The hollow rod of an electric cylinder needs a strong threaded end for tools. Take the rod's end face as datum and measure inward.

- Rod: a 26 mm recess 5 mm deep, then M24 × 1.5 to 35 mm, its 22.5 mm core hole to 39 mm, and a 20 mm bore beyond. Its outside is chromed and has no flats.
- Tool: M16 × 1.5 male thread, 25 mm long, tightened with up to 80 N m.
- Inside the rod, a ball screw comes within 44.5 mm of the end face, with the end stop fully squeezed.
- During assembly the rod is screwed into its piston, and this part must take the driver.
- Load: 5 kN, push or pull.
- The outer end is exposed to workshop air and must be flush with the rod.
- The rod's end must be closed against dust.

A tool thread cut straight into the tube isn't possible, since its bore is wider than M16. A separate plug of C45, turned and zinc-plated, fills the end.

It screws in with M24 × 1.5 and high-strength thread lock, with 23 mm of full thread. A 25.9 mm head, 5 mm long, seats in the recess and lies flush. The M16 × 1.5 thread is 25 mm deep in a blind hole, so the plug also seals the rod. Where the relief behind the head leaves least metal, 21.6 mm around the M16 thread, the full 5 kN would give only 30 MPa.

At 38 mm long it stays 6.5 mm clear of the screw. A slot 4 mm wide and 3 mm deep crosses the end face. A driver in it turns plug and rod together into the piston, so no spanner touches the chrome.

CAD program (build123d, mm):

```python
"""Rod plug. It goes into the loose rod with high-strength thread lock, and its slot then drives the rod into the piston. Its origin is the rod's end face."""

from math import radians, tan
from build123d import *

EDGE = 0.5  # edge break and lead-in
SEAM = 0.3  # small edge break
FINE = 1.5  # pitch of both threads, M24 outside and M16 inside
POINT = 140  # carbide drills
PLUG_L, PLUG_HEAD, PLUG_HEAD_L, PLUG_THREAD, PLUG_TAIL, PLUG_TAIL_L, PLUG_RELIEF = 38, 26, 5, 24, 19.6, 6, 3
PLUG_HEAD_D, PLUG_SLOT, PLUG_SLOT_DEPTH = PLUG_HEAD - 0.1, 4, 3
END_THREAD, END_TAPPED, END_DRILLED = 16, 25, 30  # rod end M16 x 1.5
UNDERCUT = 2.4  # a thread relief lies this much under the major diameter


def half_section(points):
    """The face that a round piece is revolved from: (diameter, z) points."""
    with BuildSketch(Plane.XZ) as section:
        with BuildLine():
            Polyline([(d / 2, z) for d, z in points], close=True)
        make_face()
    return section.sketch


def cone(d):
    """Length of a drill's point."""
    return d / 2 / tan(radians(POINT / 2))


def hole(steps, lead=SEAM, pointed=True):
    """A stepped hole that runs from its mouth toward -z: (diameter, depth) steps."""
    points, top = [(0, 0), (steps[0][0] + 2 * lead, 0)], lead
    for d, depth in steps:
        points += [(d, -top), (d, -depth)]
        top = depth
    with BuildPart() as tool:
        revolve(half_section(list(dict.fromkeys(points)) + [(0, -top - pointed * cone(d))]), Axis.Z)
    return tool.part


head, under, tail = PLUG_HEAD_D, PLUG_THREAD - UNDERCUT, PLUG_TAIL_L - PLUG_L
relief = -PLUG_HEAD_L - PLUG_RELIEF
with BuildPart() as plug:
    revolve(half_section([
        (0, 0), (head - 2 * SEAM, 0), (head, -SEAM), (head, -PLUG_HEAD_L), (under, -PLUG_HEAD_L), (under, relief), (PLUG_THREAD, relief),
        (PLUG_THREAD, tail + 1), (PLUG_THREAD - 2, tail), (PLUG_TAIL, tail), (PLUG_TAIL, EDGE - PLUG_L), (PLUG_TAIL - 2 * EDGE, -PLUG_L), (0, -PLUG_L)]), Axis.Z)
    add(hole([(END_THREAD, END_TAPPED), (END_THREAD - FINE, END_DRILLED)], lead=EDGE), mode=Mode.SUBTRACT)
    Box(PLUG_HEAD, PLUG_SLOT, 2 * PLUG_SLOT_DEPTH, mode=Mode.SUBTRACT)  # driver slot

result = plug.part
```
